The wearer of an arm support sets its lift by turning a screw with the fingers, 27.5 turns from end to end. This is the grip on that screw. It fits a plain seat 5.94 mm across and turns against a thrust washer of 6.2 mm bore and 12 mm outside. The screw's M4 end thread starts 8 mm beyond the washer and takes a 12 mm cap nut, which draws the grip inward. It must not slip round on its seat. With the arm hanging, the spring presses it on the washer with about 250 N. It is used outdoors, and 1,000 a year are needed.

The knob passes finger torque to the screw and the spring's pull to the washer. It is turned and knurled from 6061 bar and anodised.

At 13 mm across with 0.5 mm chamfers, its end face keeps a 12 mm flat, the washer's full width. The 250 N then spreads over 83 mm², or 3 MPa. A length of 8 mm brings the outer face level with the start of the M4 thread, so the cap nut bears on the knob.

The bore is reamed to 6 mm, 0.03 mm a side over the seat. An M3 set screw at mid-length locks the knob; the wall, 3.5 mm thick and still 3.1 mm under the knurl's grooves, hides a screw 3 mm long, so its end can't catch the fingers.

The rim has a straight knurl, because a plain one would be too smooth to turn with the arm hanging. At a friction of 0.15 the washer alone resists with 0.15 × 250 N × 4.7 mm = 176 N·mm, or 27 N at the rim; on a plain rim wet fingers, at 0.3, would have to pinch with 45 N, and the screw's thread adds to that. The knurl's 51 grooves, at 0.8 mm pitch, have flanks at 45°, which the skin must climb to slip. If that only doubles the grip, to 0.6, the pinch halves, to 23 N for the washer. The grooves are 0.35 mm deep, so they run out in the chamfers and leave the 12 mm flat whole.

CAD program (CadQuery, mm):

```python
"""Force knob."""

import math
import cadquery as cq

KNOB_SEAT_D = 6
KNOB_D = 13
KNOB_L = 8
KNURL_GROOVES, KNURL_CUT = 51, 0.5  # 0.8 pitch; a square's corner cuts each groove 0.35 deep

knob = (
    cq.Workplane("XY")
    .circle(KNOB_D / 2)
    .extrude(KNOB_L)
    .edges("%CIRCLE")
    .chamfer(0.5)
    .faces(">Z")
    .workplane()
    .hole(KNOB_SEAT_D)
)

# the straight knurl; a ridge, not a groove, meets the set screw's middle
knurl = (
    cq.Workplane("XY")
    .polarArray(KNOB_D / 2, 180 / KNURL_GROOVES, 360, KNURL_GROOVES)
    .polygon(4, KNURL_CUT * math.sqrt(2))
    .extrude(KNOB_L)
)

set_screw = cq.Workplane("YZ", origin=(0, 0, KNOB_L / 2)).circle(1.5).extrude(KNOB_D)  # M3 set screw

result = knob.cut(knurl).cut(set_screw)
```
